- Closes the belly of a small robot under its battery and plugs; opened only to change a worn battery.
- Datum: the rear of two M3 threads on the centre line; x forward, y left, heights up from the belly face. The front thread is at x 44.5.
- Opening: x 3.2 to 40.5, y ±24.8.
- Keep clear of the motor screws, which reach x -8.5 at y ±19, and of M3 holes at (44, -13.5) and (44.2, 14.5). Beside the opening there is room to |y| 27.
- The battery's underside is at height 4.4 and needs at least 1.2 mm of cushion. Plugs 5.2 mm thick lie under a roof at 8.6.
- The ring is 1 mm below the belly; nothing may stick out.
- A knock loads it with 9 N from the battery.
- It should fit one way only. 500 a year.

With the ring 1 mm away, the screw heads have to be sunk, and that sets the thickness. An M3 countersink of 6.9 mm is 1.75 mm deep, so 1.5 mm sheet couldn't hold it. At 3 mm there are 1.25 mm left under the head, 1.4 mm for the cushion and 0.4 mm over the plugs. The 9 N load gives only about 1 MPa across the opening.

It is flat, so I cut it by laser from aluminium 5052-H32 and countersink two holes. The main part is 46 x 50 mm. A tongue 16 mm wide runs forward between the two M3 holes to reach the front thread, and it also keeps the hatch from going in back to front. It is 3 mm wider on the left side only: with like halves the hatch would also go in inside out, and the screw heads would then stand about 1.7 mm out of the belly, with the ring 1 mm away. I ask the body's designer to make the tongue's seat 3 mm wider on the left too, or the hatch won't go in; with 0.3 mm of play, that leaves 3.2 mm of metal beside the M3 hole there. The sides overlap the opening by just 0.2 mm, so the plate really rests on its rear end and its tongue, where the screws are.

The model, in CadQuery:

```python
"""Hatch. The outer face lies on top, so y points to the robot's right; x = 0 lies 10 mm behind the rear thread."""

import cadquery as cq

M3_CLEAR = 3.4
COUNTERSINK_D = 6.9
HATCH_XS = (5, 51)
HATCH_Y = 25
HATCH_T = 3
HATCH_R = 3.5
TONGUE_X, TONGUE_Y, TONGUE_ROOT_R = 60, 6.5, 2
TONGUE_KEY = 3  # the tongue is wider by this on the robot's left only, so the hatch can't go in inside out
HATCH_SCREWS = [(10, 0), (54.5, 0)]


def hatch_half(gap=0, key=0):
    """The hatch's outline, or with a gap its seat's; the key widens the tongue."""
    rear, front, y, tongue, r = HATCH_XS[0] - gap, HATCH_XS[1] + gap, HATCH_Y + gap, TONGUE_Y + key + gap, HATCH_R + gap
    return [(rear, -y, r), (front, -y, r), (front, -tongue, TONGUE_ROOT_R - gap), (TONGUE_X + gap, -tongue, r)]


def both_halves(left, right):
    return left + [(x, -y, r) for x, y, r in right[::-1]]


def outline(corners):
    """A polygon with a radius at each corner."""
    points = [(x, y) for x, y, _ in corners]
    sketch = cq.Sketch().polygon(points + points[:1])
    for x, y, r in corners:
        if r:
            sketch.reset().vertices(cq.selectors.NearestToPointSelector((x, y, 0))).fillet(r)
    return sketch.reset()


hatch = (
    cq.Workplane("XY")
    .placeSketch(outline(both_halves(hatch_half(key=TONGUE_KEY), hatch_half())))
    .extrude(HATCH_T)
    .faces(">Z")
    .workplane(origin=(0, 0, HATCH_T))
    .pushPoints(HATCH_SCREWS)
    .cskHole(M3_CLEAR, COUNTERSINK_D, 90)
)

result = hatch
```
